This front housing bolts a small pneumatic swing drive to a machine, holds its front bearing and closes an air chamber. Datum: mounting face, shaft axis Z forward, Y up; mm.

- Machine: centring 14 f8, 2 high. M3 positions at (±12.5, ±12.5): upper right and lower left tapped, others plain. M3 clearance holes through both side pairs, ±8.5 from the axis, Z −3.
- Bearing 5 × 11 × 5, front face at Z 2; inner ring 6.6 across turns freely. Behind it turns a 6.5 sleeve.
- Body behind: joint plane Z −9.8; its outer wall stops 0.5 short of that, at Z −10.3, so that the screws clamp the spigot alone; 21.17 spigot with O-ring ends at Z −6.2, clamped on a flat wall. A seal slides there at 8.6 diameter.
- Four M2 screws, 25 circle, at 0/90/180/270°, tips at Z −5.7.
- Dowel 2, 25.4 circle, 210°, tip at Z −6.25.
- 8 bar; within 33 × 33; light; 1,500 a year.

Low mass, a hard sliding wall and 1,500 a year point to anodised 6061-T6 cut from square bar. A casting die would be spread over few parts, and the fits would still need machining.

A 30 mm square holds the 25 mm hole pattern, with the corners cut by 1.7 mm. The bearing seat is 10.99 mm, a light press, and 5 mm deep so that the bearing lies flush with the boss. A 9.4 mm relief behind it keeps the inner ring free. The 7 mm passage clears the sleeve by 0.25 mm all round and stays inside the seal's 8.6 mm track.

From the rear, a 21.2 mm recess 3.6 mm deep takes the spigot; its floor is the chamber wall. Between floor and bearing relief 2.8 mm of metal remain. The M2 threads are 6.4 mm deep for 4.1 mm of screw, so the tap's lead lies beyond the screw's end. The 2.1 mm dowel hole is 3.8 mm deep and leaves the pin free at its tip.

The part in CadQuery (millimetres):

```python
"""Flange housing. Origin on the mounting face."""

import math
import cadquery as cq

EDGE = 0.15
HOLE_EDGE = 0.1
LEAD_IN = 0.3
TOOL_R = 0.2
FLANGE, FLANGE_L = 30, 9.8
CORNER, CORNER_R = 1.7, 0.3
BOSS_D, BOSS_L, BOSS_EDGE = 14, 2, 0.3
BOSS_FIT = 0.03  # centring boss 14 f8
MOUNT_PITCH, MOUNT_D, MOUNT_M = 25, 3.2, 3  # their threads are drawn plain
CROSS_PITCH, CROSS_D, CROSS_BACK = 17, 3.5, 3  # they run through to the far sides
SCREWS, SCREW_CIRCLE = 4, 25
SCREW_M = 2
SCREW_THREAD_L = 6.4
SCREW_CORE_L = 7.4
PITCH = {2: 0.4, 3: 0.5}
PILOT_D = 21.2
PILOT_L = 3.6
PIN_EDGE = 0.2
DOWEL_CIRCLE = 25.4
DOWEL_ANGLE = 210
DOWEL_HOLE_D = 2.1
DOWEL_HOLE_L = 3.8
FRONT_BEARING = (5, 11, 5, 6.6, 8.8, 10)  # 685-2RS
SEAT_EDGE = 0.2
SEAT_PRESS = 0.01
FRONT_SEAT_D = FRONT_BEARING[1] - SEAT_PRESS
FRONT_RELIEF_D = 9.4
RELIEF_L = 0.4
SPACER_PASSAGE_D = 7


def polar(diameter, angle):
    return (diameter / 2 * math.cos(math.radians(angle)), diameter / 2 * math.sin(math.radians(angle)))


MOUNT_PLAIN = [(-way * MOUNT_PITCH / 2, way * MOUNT_PITCH / 2) for way in (1, -1)]
MOUNT_TAPPED = [(way * MOUNT_PITCH / 2, way * MOUNT_PITCH / 2) for way in (1, -1)]
SCREW_PLACES = [polar(SCREW_CIRCLE, k * 360 / SCREWS) for k in range(SCREWS)]
DOWEL_PLACE = polar(DOWEL_CIRCLE, DOWEL_ANGLE)


def rims(part, diameter, z=None):
    """The round edges of that diameter, at height z if it is given."""
    rounds = part.edges("%CIRCLE").filter(lambda e: abs(2 * e.radius() - diameter) < 1e-4)
    return rounds if z is None else rounds.filter(lambda e: abs(e.Center().z - z) < 1e-4)


seat_l = FRONT_BEARING[2]
part = (
    cq.Workplane("XY")
    .rect(FLANGE, FLANGE)
    .extrude(-FLANGE_L)
    .edges("|Z")
    .chamfer(CORNER)
    .edges("|Z")
    .fillet(CORNER_R)
    .faces("|Z")
    .edges()
    .chamfer(EDGE)
)
part = part.union(cq.Workplane("XY").circle((BOSS_D - BOSS_FIT) / 2).extrude(BOSS_L))
part = rims(part, BOSS_D - BOSS_FIT, BOSS_L).chamfer(BOSS_EDGE)
part = rims(part, BOSS_D - BOSS_FIT, 0).fillet(TOOL_R)

# Bearing seat, relief and shaft passage
part = (
    part.copyWorkplane(cq.Workplane("XY", origin=(0, 0, BOSS_L)))
    .pushPoints([(0, 0)])
    .hole(FRONT_SEAT_D, seat_l)
    .pushPoints([(0, 0)])
    .hole(FRONT_RELIEF_D, seat_l + RELIEF_L)
    .pushPoints([(0, 0)])
    .hole(SPACER_PASSAGE_D)
)
part = rims(part, FRONT_SEAT_D, BOSS_L).chamfer(SEAT_EDGE)

# The pilot recess, whose floor is the front chamber's wall; tie screw threads and dowel hole
back = cq.Workplane("XY", origin=(0, 0, -FLANGE_L))
part = (
    part.cut(back.circle(PILOT_D / 2).extrude(PILOT_L))
    .cut(back.pushPoints(SCREW_PLACES).circle(SCREW_M / 2).extrude(SCREW_THREAD_L))
    .cut(back.pushPoints(SCREW_PLACES).circle((SCREW_M - PITCH[SCREW_M]) / 2).extrude(SCREW_CORE_L))
    .cut(back.pushPoints([DOWEL_PLACE]).circle(DOWEL_HOLE_D / 2).extrude(DOWEL_HOLE_L))
)
part = rims(part, PILOT_D, -FLANGE_L).chamfer(LEAD_IN)
part = rims(part, DOWEL_HOLE_D, -FLANGE_L).chamfer(PIN_EDGE)
part = rims(part, SCREW_M, -FLANGE_L).chamfer(HOLE_EDGE)

# Mounting holes on a 25 mm square: two plain, two M3
part = (
    part.copyWorkplane(cq.Workplane("XY"))
    .pushPoints(MOUNT_PLAIN)
    .hole(MOUNT_D)
    .pushPoints(MOUNT_TAPPED)
    .hole(MOUNT_M)
)
part = rims(part, MOUNT_D).add(rims(part, MOUNT_M)).chamfer(HOLE_EDGE)

# Two pairs of cross holes for M3 screws
for across in ("XZ", "YZ"):
    part = part.cut(
        cq.Workplane(across)
        .pushPoints([(-CROSS_PITCH / 2, -CROSS_BACK), (CROSS_PITCH / 2, -CROSS_BACK)])
        .circle(CROSS_D / 2)
        .extrude(FLANGE / 2, both=True)
    )
part = rims(part, CROSS_D).chamfer(HOLE_EDGE)

result = part
```
